- Carries a small air gripper from its bracket and brings in its air, up to 8 bar.
- Datum: the gripper's top face, on the stem's axis; up is towards the bracket.
- Below: an M6×0.75 hole, threaded to 10 mm deep and 11.5 mm deep in all. A 2 mm airway to the pistons leads off its side, centred 8 mm deep, and must not be shut off. An 8.2 mm counterbore, 0.75 mm deep, holds a 6×1 mm O-ring that the stem must cover.
- Above: a bracket 6 to 12 mm thick with a round 10.1 mm hole. It is clamped by an M10×1 nut, 3.5 mm thick, at 5 N m.
- Top end: an M5 hose barb with 6 mm of thread, on an 8.6 mm sealing washer.
- The air must be throttled here, so that the gripper's two 10 mm pistons average about 0.2 m/s.
- Load: gripper and part, 0.175 kg together, at 40 m/s².
- Needed: 1,500 a year, light and cheap.

A spanner must hold this part while the nut is tightened, so I start from 12 mm hexagon bar in 6061-T6 and turn both ends.

The hexagon stays 4 mm high. Its lower face covers the O-ring and its upper face carries the bracket. Around a 10.1 mm hole it bears on 29 mm². The nut pulls with about 5 N m / (0.2 × 10 mm) = 2,500 N, which gives 86 MPa.

Above the hexagon are 15.5 mm, exactly a 12 mm bracket plus the nut. The thread starts 4.2 mm up, so a 6 mm bracket clamps too.

The M6 spigot is 8.5 mm long. Its relief, 5 mm outside and 2 mm inside, is the weakest section at 16.5 mm². Tightened to 3 N m it carries about 2,500 N, or 152 MPa, so its corner has a 0.4 mm radius.

The 2 mm air bore stops short of the spigot's end, where a 0.4 mm hole throttles the flow. That saves a separate restrictor. Below the spigot's end the lowest 0.5 mm of the airway stays open: about 0.6 mm², nearly five times the area of the 0.4 mm hole.

CAD program (CadQuery, mm):

```python
"""Stem."""

from math import cos, radians, tan
import cadquery as cq

EDGE = 0.3
HEX_LAND, HEX_SLOPE = 0.1, tan(radians(30))  # a hexagon's corners are turned off from just inside its flats
PORT_D = 5
PORT_DRILL = 4.2
SPIGOT_D = 6
DRILL_POINT = 140
STEM_D = 10
STEM_HEIGHT = 19.5
STEM_LEAD = 0.7
STEM_AF = 12
STEM_HEX = 4
NECK_D, NECK_LENGTH, NECK_RAMP, NECK_R = 8.6, 3, 1.2, 0.4
SPIGOT_LENGTH, SPIGOT_LEAD = 8.5, 0.5  # leaves the lowest 0.5 mm of the gripper's airway open
RELIEF_D, RELIEF_LENGTH, RELIEF_RAMP = 5, 1.1, 0.6
BARB_PORT_THREAD, BARB_PORT_DEPTH = 6.5, 10
AIR_BORE_D, AIR_BORE_DEPTH = 2, 26
RESTRICTOR_D = 0.4  # in the spigot's end: it slows the pistons to 0.2 m/s on average


def drill_tip(diameter):
    return diameter / 2 / tan(radians(DRILL_POINT / 2))


def turned(points):
    return cq.Workplane("XZ").polyline(points).close().revolve(360, (0, 0, 0), (0, 1, 0))


def tapped_port(diameter, drill, thread, depth, lead=EDGE):
    """The room of a blind tapped port, from its mouth at z = 0 downward."""
    r, core = diameter / 2, drill / 2
    return turned([(0, 0), (0, -depth - drill_tip(drill)), (core, -depth), (core, -thread), (r, -thread),
                   (r, -lead), (r + lead, 0)])


def hexagon(across_flats, height):
    """A hexagon on z = 0 with its upper corners turned off at 30 degrees."""
    r, drop = across_flats / 2, (across_flats / 2 + HEX_LAND) * HEX_SLOPE
    prism = cq.Workplane("XY").polygon(6, across_flats / cos(radians(30))).extrude(height)
    return prism.cut(turned([(r - HEX_LAND, height), (2 * r, height - drop), (2 * r, height)]))


flats = hexagon(STEM_AF, STEM_HEX)
port = tapped_port(PORT_D, PORT_DRILL, BARB_PORT_THREAD, BARB_PORT_DEPTH)
r, neck, spigot, relief = STEM_D / 2, NECK_D / 2, SPIGOT_D / 2, RELIEF_D / 2
air_bore = turned([(0, STEM_HEIGHT), (AIR_BORE_D / 2, STEM_HEIGHT), (AIR_BORE_D / 2, STEM_HEIGHT - AIR_BORE_DEPTH),
                   (0, STEM_HEIGHT - AIR_BORE_DEPTH - drill_tip(AIR_BORE_D))])

stem = turned([(0, -SPIGOT_LENGTH), (spigot - SPIGOT_LEAD, -SPIGOT_LENGTH), (spigot, SPIGOT_LEAD - SPIGOT_LENGTH),
               (spigot, -RELIEF_LENGTH - RELIEF_RAMP), (relief, -RELIEF_LENGTH), (relief, 0), (neck, 0),
               (neck, STEM_HEX + NECK_LENGTH), (r, STEM_HEX + NECK_LENGTH + NECK_RAMP),
               (r, STEM_HEIGHT - STEM_LEAD), (r - STEM_LEAD, STEM_HEIGHT), (0, STEM_HEIGHT)])
result = (
    stem.union(flats)
    .edges("%CIRCLE")
    .filter(lambda e: (round(e.radius(), 3), round(e.Center().z, 3)) in ((neck, STEM_HEX), (relief, 0)))
    .fillet(NECK_R)
    .cut(port.translate((0, 0, STEM_HEIGHT)))
    .cut(air_bore)
    .faces("<Z").workplane(origin=(0, 0, 0)).hole(RESTRICTOR_D)
)
```
